Under each of a combat robot's two 2.1 kg battery packs, a removable cover closes the belly and holds the pack through landings of 20 g. From the pack's centre, the opening is 183 mm wide and 37.5 mm to front and rear, with bays behind it 128 mm wide to 66 mm and 72 mm wide to 88 mm. On the left side, 24 mm washers sit 58 mm forward at 68 mm inboard and 74 mm outboard, 14 mm screw heads 58 mm forward at 33 mm inboard and 22 mm outboard, and another washer can slide to 92 mm inboard and 50 mm back; the right side is mirrored. For the cover's screws, the 10 mm belly plate has four M5 threads: 44 mm forward at 40 mm to either side, and 76 mm back at 48 mm to either side. The belly is 20 mm above the floor, and two covers are needed a year.

At 20 g the pack presses down with about 410 N. Between screw rows 120 mm apart, a 3 mm plate of 7075 sees 410 × 120 / 4 over 290 mm³, some 42 MPa, and takes little of the ground clearance.

The outline has to close the opening and its bays without riding up on the bolts around them. I build it from four steps, all symmetrical, so the same cover fits left and right. The front edge stops at 45 mm, 1 mm short of the washers, and only a 96 mm wide tongue runs on to 50 mm between them. The widest part, 194 mm, ends 37 mm back, just ahead of the sliding washer. That is 0.5 mm short of the opening's rear edge, and leaves a slit of that width, some 8 mm long, at each rear corner: far too narrow for the pack, though fine dust can get in. To close it, the outline needs a fifth step, 167 mm wide and ending 41.2 mm back, which still clears the sliding washer by 1 mm. Narrower steps, 150 and 92 mm wide, cover the bays.

Four 5.5 mm holes take button screws, quick to undo between fights. Laser cutting makes everything in one pass.

CAD program (OpenSCAD, mm):

```openscad
// Battery cover.

$fn = 96;

LEFT = 1;
RIGHT = -1;
SIDES = [LEFT, RIGHT];
CLEAR_5 = 5.5;
eps = 0.01;

// Points on the left, then their mirror images on the right.
function both(points) = [for (side = SIDES, p = points) [side * p[0], p[1]]];

COVER_T = 3;
COVER_R = 2;
COVER_SCREWS = both([[40, -44], [48, 76]]);
COVER_PANELS = [[194, -45, 37], [150, 0, 82], [92, 0, 94], [96, -50, 0]];  // width, from y, to y: it keeps clear of the bolts' washers

// Holes right through the piece, along z.
module through(points, d) {
    for (p = points)
        translate([p[0], p[1], -eps])
            cylinder(d = d, h = COVER_T + 2 * eps);
}

module outline() {
    // outer corners, then inner ones
    offset(r = COVER_R) offset(delta = -COVER_R)
        offset(r = -COVER_R) offset(delta = COVER_R)
            union() {
                for (panel = COVER_PANELS)
                    translate([-panel[0] / 2, panel[1]])
                        square([panel[0], panel[2] - panel[1]]);
            }
}

module cover() {
    difference() {
        linear_extrude(height = COVER_T) outline();
        through(COVER_SCREWS, CLEAR_5);
    }
}

cover();
```
